Between a lathe spindle's housing and its turning nose, this part holds the front bearings' outer rings in place and keeps coolant spray out at 5,000 rpm without rubbing. Positions run rearward from the housing's front. The housing has a 184 mm recess 18 deep, then a 140 bore, where the outer rings start at 26; their cages begin inside 124. Four M6 threads lie in the recess floor on 166 mm, at 45° from the top. Air arrives through the wall at the top at 14, and a 5 mm drain leaves at the bottom at 5. The shaft measures 133 up to 10, 118 up to 19 and 104 up to 26. The chuck's face is at −5. A splash shield needs four M4 threads on 166, the first 30° clockwise from the top, seen from the front. Forward thrust reaches 4 kN; 500 a year.

A stepped ring turned from S355 tube suits both jobs. Its 139.96 spigot centres it in the 140 bore and reaches back to 26, where its end presses the outer ring. That end is ground to suit each measured bearing stack. A recess of 126 keeps it off the cages. An O-ring in the spigot is squeezed 25%.

The bores of 133.4, 118.4 and 104.4 follow the shaft with 0.2 radial gaps. A groove round the outside at 14 spreads the air to four 4 mm ducts and an inner ring groove, from which it blows outward. What still creeps in meets a gutter, 142 across and 6 wide, in line with the drain.

Ducts, drains and screws repeat every 90°, so the cover works in any of four positions. Four M6 screws take 4 kN at no more than 50 MPa each, besides tightening. The front stands at −2, 3 mm clear of the chuck.

The model, in CadQuery:

```python
"""Front cover. z runs rearward from the housing's front; x points to the top, where angles start."""

import math
import cadquery as cq

PITCH = {4: 0.7, 5: 0.8, 6: 1, 8: 1.25, 10: 1.5, 12: 1.5, 20: 1.5}
CORE = {4: 3.3, 5: 4.2, 6: 5, 8: 6.8, 10: 8.5, 12: 10.5, 20: 18.5}
CLEAR = {4: 4.5, 5: 5.5, 6: 6.6, 10: 11}
COUNTERBORE = {6: 11, 10: 18}
SLIP = 0.04
LOOSE = 0.1
FRONT_GAP = 0.4
GROOVE_W = 2.65
GROOVE_DEPTH = 1.5
FACE_D = 133
DISC_Z, STEP_D, STEP_Z, SHOULDER_D, STEP_GAP = 10, 118, 19, 104, 0.6  # front labyrinth
FRONT_OD = 140
FRONT_Z = 26
ABUTMENT_D = 126
RING_GAP = 1.5
AIR_Z = 14
DRAIN_Z = 5
DRAIN_D = 5
DUCT_D = 4
COVER_D, COVER_Z, RECESS_Z = 184, -2, 18
COVER_SCREWS = (166, 4, 45)  # diameter, count, start
COVER_SINK = 6.5
SHIELD_HOLES, SHIELD_TAP_DEPTH = (COVER_SCREWS[0], 4, 30), 8  # M4, for the machine's splash shield
COVER_DUCTS, GUTTER_D, GUTTER_W, AIR_RING_D, AIR_RING_W = 4, 142, 6, 125, 5
COVER_BORINGS = [(AIR_Z, AIR_RING_D, DUCT_D), (DRAIN_Z, GUTTER_D, DRAIN_D)]  # station, inner end, size
COVER_SEAL_Z = (RECESS_Z + FRONT_Z) / 2


def polar(r, angle):
    return r * math.cos(math.radians(angle)), r * math.sin(math.radians(angle))


def corners(outside, inside):
    """A turned piece's outline as (radius, z), with the chamfers cut."""
    outline = outside + inside[::-1]
    loop = [cq.Vector(d / 2, z) for d, z, *_ in outline]
    points = []
    for k, (_, _, *size) in enumerate(outline):
        ways = [(loop[n % len(loop)] - loop[k]).normalized() for n in (k - 1, k + 1)]
        ends = [loop[k] + way * size[0] for way in ways] if size else [loop[k]]
        points.extend((p.x, p.y) for p in ends)
    return points


def turned(outside, inside, grooves=(), inner_grooves=()):
    """A turned piece, with its grooves."""
    body = cq.Workplane("XZ").polyline(corners(outside, inside)).close().revolve(360, (0, 0, 0), (0, 1, 0))
    for cuts, way in ((grooves, 1), (inner_grooves, -1)):
        for d, z, width in cuts:
            body = body.cut(
                cq.Workplane("XZ")
                .moveTo(d / 2 + way * 5, z + width / 2)
                .rect(10, width)
                .revolve(360, (0, 0, 0), (0, 1, 0))
            )
    return body


def seal_groove(d, z):
    return d - 2 * GROOVE_DEPTH, z - GROOVE_W / 2, GROOVE_W


def drilled(pattern, size, depth):
    """Drillings into the cover from its outer face."""
    d, count, start = pattern
    return (
        cq.Workplane("XY", origin=(0, 0, COVER_Z))
        .polarArray(d / 2, start, 360, count)
        .circle(size / 2)
        .extrude(depth)
    )


def radial(d, z, angle):
    """A place on the diameter d, facing outward."""
    return cq.Plane(origin=(*polar(d / 2, angle), z), xDir=(0, 0, 1), normal=(*polar(1, angle), 0))


def tapped(body, pattern, size, depth):
    """Blind thread; the core hole goes three pitches further."""
    return body.cut(drilled(pattern, size, depth)).cut(drilled(pattern, CORE[size], depth + 3 * PITCH[size]))


def counterbored(body, pattern, size, sink):
    return body.cut(drilled(pattern, COUNTERBORE[size], sink)).cut(
        drilled(pattern, CLEAR[size], FRONT_Z - COVER_Z))


cover = turned(
    outside=[(COVER_D - LOOSE, COVER_Z, 0.5), (COVER_D - LOOSE, RECESS_Z, 0.5),
             (FRONT_OD - SLIP, RECESS_Z), (FRONT_OD - SLIP, FRONT_Z, 0.5)],
    inside=[(FACE_D + FRONT_GAP, COVER_Z, 0.3), (FACE_D + FRONT_GAP, DISC_Z + STEP_GAP),
            (STEP_D + FRONT_GAP, DISC_Z + STEP_GAP), (STEP_D + FRONT_GAP, STEP_Z + STEP_GAP),
            (SHOULDER_D + FRONT_GAP, STEP_Z + STEP_GAP), (SHOULDER_D + FRONT_GAP, FRONT_Z - RING_GAP),
            (ABUTMENT_D, FRONT_Z - RING_GAP), (ABUTMENT_D, FRONT_Z)],
    grooves=[(COVER_D - 3, AIR_Z - DUCT_D / 2, DUCT_D), seal_groove(FRONT_OD, COVER_SEAL_Z)],
    inner_grooves=[(GUTTER_D, DRAIN_Z - GUTTER_W / 2, GUTTER_W), (AIR_RING_D, AIR_Z - AIR_RING_W / 2, AIR_RING_W)])

cover = counterbored(cover, COVER_SCREWS, 6, COVER_SINK)
cover = tapped(cover, SHIELD_HOLES, 4, SHIELD_TAP_DEPTH)
for z, inner_d, d in COVER_BORINGS:
    for k in range(COVER_DUCTS):
        place = radial(COVER_D, z, k * 360 / COVER_DUCTS)
        cover = cover.cut(cq.Workplane(place).circle(d / 2).extrude(-((COVER_D - inner_d) / 2 + 1)))

result = cover
```
